- Fixes one corner of a drone's liquid tank to a landing leg. An outer half-clamp closes round the leg from the far side.
- Datum: the point on the leg's axis 14 mm above the tank lug's top face. The leg is 20 mm across and leans 20 degrees, its foot away from the tank.
- Tank lug: flat and level, 5 mm of HDPE round a 14 mm aluminium bush that ends flush with its top. An M5 bolt comes up through the bush 26.4 mm from the datum, toward the tank. Its nut, 8 mm across flats, is tightened from above.
- The lug lies in a recess 38 mm wide, which ends 43 mm from the datum.
- Half-clamp: two M4 screws, 18.5 mm to either side of the leg.
- Hard landing: 1.1 kN, level, between leg and lug.
- Pesticide and fertiliser.
- 12,000 pieces a year.

The force passes from a leaning leg to a level lug 14 mm lower, so this piece sees 1.1 kN x 14 mm = 15 N·m as well as the pull. It also has to hold screw tension for years, where plastic would creep. A380 does both, and die casting forms the slanting seat and ribs at 12,000 a year.

- The seat is half a 20 mm bore, 28 mm high. A 0.4 mm gap on its side of the split lets the screws grip the leg.
- A tab 24 mm wide and about 4.1 thick lies on the lug. Alone it would see 15,400/67 = 230 MPa, above the casting's yield of about 160.
- Two ribs, 3.2 mm thick, therefore rise from the tab to the clamp. They stand 15.8 mm apart, which leaves room for the nut and a socket.
- The ears are 6.1 mm thick and tapped M4, so there are no loose nuts.

It is cast along the tab, drilled, tumbled and painted against fertiliser.

The model, in CadQuery:

```python
"""Tank saddle."""

import math
import cadquery as cq

CORE_DRAFT = 0.55
CLEAR = {3: 3.4, 4: 4.5, 5: 5.5}  # ISO 273 medium clearance holes
LEG_D = 20
LEG_SPLAY = 20
SKID_X = 260
FOAM_D = 38
SHELL = 3
SPLIT_GAP = 0.4
EAR_Y = 18.5
BAND_L = 28
SADDLE_EAR = 6.5
TANK_Z = 290
LUG_X = 129
LUG_HALF = 2.5
LUG_FLANGE = 22
SKID_Z = FOAM_D / 2
SADDLE_Z = TANK_Z + LUG_HALF + BAND_L / 2


def tan(degrees):
    return math.tan(math.radians(degrees))


def leg_x(z):
    return SKID_X - (z - SKID_Z) * tan(LEG_SPLAY)


def section(height, width, corner=0):
    flat = cq.Sketch().rect(height, width)
    if corner:
        flat = flat.vertices().fillet(corner).reset()
    return flat


def prism(y0, y1, z0, z1, x0, x1, corner=0):
    """An extrusion from x0 back to x1 that narrows by its draft."""
    height, width, length = z1 - z0, y1 - y0, x0 - x1
    lean = length * tan(CORE_DRAFT)
    start = section(height, width, corner)
    end = section(height - 2 * lean, width - 2 * lean, corner and corner - lean)
    return (
        cq.Workplane("ZY", origin=(x0, (y0 + y1) / 2, (z0 + z1) / 2))
        .placeSketch(start, end.moved(cq.Location(cq.Vector(0, 0, length))))
        .loft(ruled=True)
    )


splay = math.radians(LEG_SPLAY)
LEG_AXIS = cq.Plane(
    origin=(0, 0, 0),
    xDir=(math.cos(splay), 0, math.sin(splay)),
    normal=(-math.sin(splay), 0, math.cos(splay)),
)
BAND_SCREWS = [(0, s * EAR_Y) for s in (-1, 1)]

SADDLE_FACE = cq.Plane((0, 0, 0), LEG_AXIS.zDir, -LEG_AXIS.xDir)  # the split, facing the tank
SADDLE_BOLT, SADDLE_TAB = (LUG_X - leg_x(SADDLE_Z), 0), 4

low, toe = -BAND_L / 2, SADDLE_BOLT[0] - LUG_FLANGE / 2

# The outside of the clamp round the leg; its sloping ends are cut off later.
barrel = cq.Workplane(LEG_AXIS).circle(LEG_D / 2 + SHELL).extrude(BAND_L, both=True)
ears = cq.Workplane(SADDLE_FACE).rect(2 * BAND_L, 2 * BAND_L).extrude(SADDLE_EAR)
tab = prism(-12, 12, low - 1, low + SADDLE_TAB + 0.3, 0, toe)

above_gussets = (
    cq.Workplane(cq.Plane((toe + 2, 0, low + SADDLE_TAB), (1, 0, 0.6), (-0.6, 0, 1)))
    .rect(4 * BAND_L, 2 * BAND_L)
    .extrude(BAND_L)
)

saddle = barrel.union(ears).union(tab)
for y in (-9.5, 9.5):
    saddle = saddle.union(prism(y - 1.6, y + 1.6, low, -low, 0, toe).cut(above_gussets))

saddle = saddle.intersect(prism(-EAR_Y - 6, EAR_Y + 6, low - 0.1, -low, 8, toe, 4))
saddle = saddle.cut(
    cq.Workplane(SADDLE_FACE)
    .workplane(offset=SPLIT_GAP)
    .rect(2 * BAND_L, 2 * BAND_L)
    .extrude(-BAND_L)
)

leg = cq.Workplane(LEG_AXIS).circle(LEG_D / 2).extrude(BAND_L, both=True)
band_screws = cq.Workplane(SADDLE_FACE).pushPoints(BAND_SCREWS).circle(4 / 2).extrude(SADDLE_EAR)
saddle_bolt = (
    cq.Workplane("XY", origin=(0, 0, low - 1))
    .pushPoints([SADDLE_BOLT])
    .circle(CLEAR[5] / 2)
    .extrude(1 - low)
)

result = saddle.cut(leg).cut(band_screws).cut(saddle_bolt)
```
